Two sliding controls stand up through the top of a toy, and the holes round them need a neat cover that also keeps the controls in. Datum: the point midway between the controls, at mid-travel, on the flat top.

- Controls at x ±8.5 mm, each 4.4 mm wide and 5.4 mm long, sliding 3 mm in y.
- Each has a foot below the surface, 5.9 mm wide, which must not come out upward.
- The holes in the top are 6.3 mm wide and 9.4 mm long. The controls are dropped in through them before the cover goes on.
- Flat area available: 48 mm in x, centred; in y from -10 mm, where the top begins to curve up, to +21 mm.
- Finger force about 2 N; dry indoor use.
- 50,000 a year.

A flat cover with two slots does both jobs, as long as each slot is wider than the control and narrower than its foot. I make them 4.8 mm wide: 0.2 mm of play a side on the control, and 0.55 mm of overlap on each side of the foot. Their length, 9.4 mm, is the control's 5.4 mm plus 3 mm of travel and 0.5 mm at each end.

The outline is 28 × 19 mm with 1 mm corners. That leaves more than 2 mm of material outside the slots and nearly 5 mm at their ends, enough for gluing down round the holes.

Nothing on the piece stands up, so it needs no mould. A steel-rule die cuts outline and slots from 1 mm PVC sheet in one stroke. The sheet is stiff enough to hold the feet down, and it glues well to a plastic top.

The model, in CadQuery:

```python
"""Switch plate."""

import cadquery as cq

SIDES = (1, -1)  # the +x and the -x control
SWITCH_X = 8.5
SWITCH_THROW = 3
KNOB = (4.4, 5.4)
LABEL, LABEL_R, LABEL_T = (28, 19), 1, 1
KNOB_SLOT = (KNOB[0] + 0.4, KNOB[1] + SWITCH_THROW + 1)

knob_slots = (
    cq.Workplane("XY")
    .pushPoints([(s * SWITCH_X, 0) for s in SIDES])
    .rect(*KNOB_SLOT)
    .extrude(LABEL_T)
    .edges("|Z")
    .fillet(LABEL_R / 2)
)

label = (
    cq.Workplane("XY")
    .rect(*LABEL)
    .extrude(LABEL_T)
    .edges("|Z")
    .fillet(LABEL_R)
    .cut(knob_slots)
)

result = label
```
